A drone's rotor turns inside a hollow ring guard, and this is the ring's lower half. Heights count from the ring's middle plane, radii from the rotor's axis. It is joined to a rolled aluminium hoop 365.6 mm across outside, which ends 35.7 mm below that plane, and to the upper half at the plane, where the ring is 500 mm across. A second ring of the same outline has its axis 404 mm away; the two meet on the plane halfway and are joined there. The rotor's 300 N of lift passes through that joint. Underneath, a grille is held by four M4 screws at radius 192, on the diagonals, and may be pushed with 250 N. Cables of 8 mm run inside, rain gets in, and 400 are wanted a year.

The ring must be stiff and nearly weightless, so it becomes a closed box of thin sheet once welded, and this half is a 0.8 mm skin of 6061. It is round, and 400 a year suit spinning over a former; a press tool this size would cost far more.

The underside is flat from the hoop to about radius 217, where the grille's tabs lie, and then turns up in a 33 mm radius to an outer wall with 4 degrees of draft. The edge toward the hoop stays open, since the hoop closes the box. After spinning, a straight cut 202 mm from the axis makes the joint with the next ring. There 300 N x 0.202 m = 61 N m becomes about 850 N in the upper and lower skins, spread over a wide seam.

Four 6 mm holes take rivet nuts. A 4 mm drain lies opposite the joint.

The model, in build123d:

```python
"""Inner guard floor."""

from collections import namedtuple
from math import atan2, cos, degrees, radians, sin, tan
from build123d import *

Drill = namedtuple("Drill", "d at along depth kind pitch", defaults=["drill", None])  # kind: drill, ream, tap, countersunk, or sink for a lead-in alone; pitch: of a fine thread
BASED = (Align.CENTER, Align.CENTER, Align.MIN)


def polar(radius, angle, z=0):
    return Vector(radius * cos(radians(angle)), radius * sin(radians(angle)), z)


def circle_of(radius, count, first=0, z=0):
    return [polar(radius, first + 360 * k / count, z) for k in range(count)]


RIVET_M4_D = 6
LEAD_IN, SUNK_M4 = 0.4, 9  # the countersink for ISO 10642
POST_ROOT, POST_LEAN, POST_HEADING = (833, 331, 0), 24, 7
POST_CORNER = 820
ARM_D = 60
ROTOR_X, ROTOR_Y, ROTOR_PITCH = 1020, 700, 404
GUARD_D, GUARD_H, GUARD_R, GUARD_DRAFT, DUCT_D = 500, 71.4, 33, 4, 364
OUTER_SKIN, INNER_SKIN, HOOP_WALL, WELD_GAP = 1.2, 0.8, 0.8, 0.1
GUSSET_T = 3
GUSSET_FROM = 187
SPOKES = 12
SCREW_R = 192
DRAIN = (4, 208)
LAMP_LOW = 22
LAMP_HIGH = 43
LAMP_LEAD = 14
LAMP_WAY_D = 5
HOOP_D = DUCT_D + 2 * HOOP_WALL
SHOULDER_Z = GUARD_H / 2 - GUARD_R
SHOULDER_R = GUARD_D / 2 - SHOULDER_Z * tan(radians(GUARD_DRAFT)) - GUARD_R / cos(radians(GUARD_DRAFT))
POST_WAY = polar(sin(radians(POST_LEAN)), POST_HEADING, cos(radians(POST_LEAN)))
CORNER = Vector(POST_ROOT) + POST_WAY * POST_CORNER
ARM_BEARING = degrees(atan2(CORNER.Y - ROTOR_Y, CORNER.X - ROTOR_X))
SPIDER_SCREWS, GRILLE_SCREWS = circle_of(SCREW_R, SPOKES, 180 / SPOKES), circle_of(SCREW_R, 4, 45)


def drill(holes):
    """Cuts these holes from the part that is being built."""
    for hole in holes:
        with Locations(Plane(hole.at, z_dir=hole.along)):
            Cylinder(hole.d / 2, hole.depth, align=BASED, mode=Mode.SUBTRACT)
            if hole.kind in ("ream", "sink"):
                Cone(hole.d / 2 + LEAD_IN, hole.d / 2, LEAD_IN, align=BASED, mode=Mode.SUBTRACT)
            if hole.kind == "countersunk":
                Cone(SUNK_M4 / 2, hole.d / 2, (SUNK_M4 - hole.d) / 2, align=BASED, mode=Mode.SUBTRACT)


def guard_section(grow, level=1):
    """A ring's section above (level 1) or below (-1) its middle plane, offset by grow."""
    top, eye = GUARD_H / 2 + grow, HOOP_D / 2 + WELD_GAP
    with BuildSketch() as section:
        Polygon(*[(eye, 0), (GUARD_D / 2 + grow, 0), (GUARD_D / 2 + grow - top * tan(radians(GUARD_DRAFT)), level * top), (eye, level * top)][::level], align=None)
        fillet(section.vertices().sort_by(Axis.X)[-2], GUARD_R + grow)
    return section.sketch


def guard_turn(hand):
    """Not used for this ring: the bearing of the line through both axes in the second ring, which is carried by an arm along -y."""
    return -90 - hand * ARM_BEARING


def gusset_slot():
    with BuildSketch() as slot:
        SlotCenterPoint((0, -SHOULDER_R), (0, -GUSSET_FROM), GUSSET_T + 2 * WELD_GAP)
    return slot.sketch


def lamp_way(bearing):
    """Not used for this ring: the hole for a lamp's lead in the second ring, at that bearing from its axis."""
    rise = radians((LAMP_LOW + LAMP_HIGH) / 2)
    out = polar(cos(rise), bearing, sin(rise))
    return Drill(LAMP_WAY_D, polar(SHOULDER_R, bearing, SHOULDER_Z) + out * (GUARD_R + 0.5), -out, 6)


def guard_holes(level, waist, hand=0):
    """For rivet nuts, and for the lamp's lead on top or a drain underneath. This ring has no hand (0); the second ring comes as a right (1) and a left (-1) one."""
    face, inward = level * GUARD_H / 2, (0, 0, -level)
    nuts = [Drill(RIVET_M4_D, (p.X, p.Y, face), inward, 5) for p in (SPIDER_SCREWS if level > 0 else GRILLE_SCREWS)]
    if level < 0:
        return [*nuts, Drill(DRAIN[0], polar(-DRAIN[1], waist, face), inward, 4)]
    return nuts + ([lamp_way(guard_turn(hand) + hand * LAMP_LEAD)] if hand else [])


level = -1
hand = 0

skin, waist = (OUTER_SKIN, guard_turn(hand) + 180) if hand else (INNER_SKIN, 0)
with BuildPart() as half:
    with BuildSketch(Plane.XZ):
        add(guard_section(0, level))
        add(guard_section(-skin, level), mode=Mode.SUBTRACT)
    revolve(axis=Axis.Z)
    split(bisect_by=Plane(polar(ROTOR_PITCH / 2, waist), z_dir=polar(-1, waist)))
    if hand:
        with Locations(Plane.XZ):
            Cylinder(ARM_D / 2 + WELD_GAP, GUARD_D, align=BASED, mode=Mode.SUBTRACT)
        extrude(gusset_slot(), amount=GUARD_H, both=True, mode=Mode.SUBTRACT)
    drill(guard_holes(level, waist, hand))

result = half.part
```
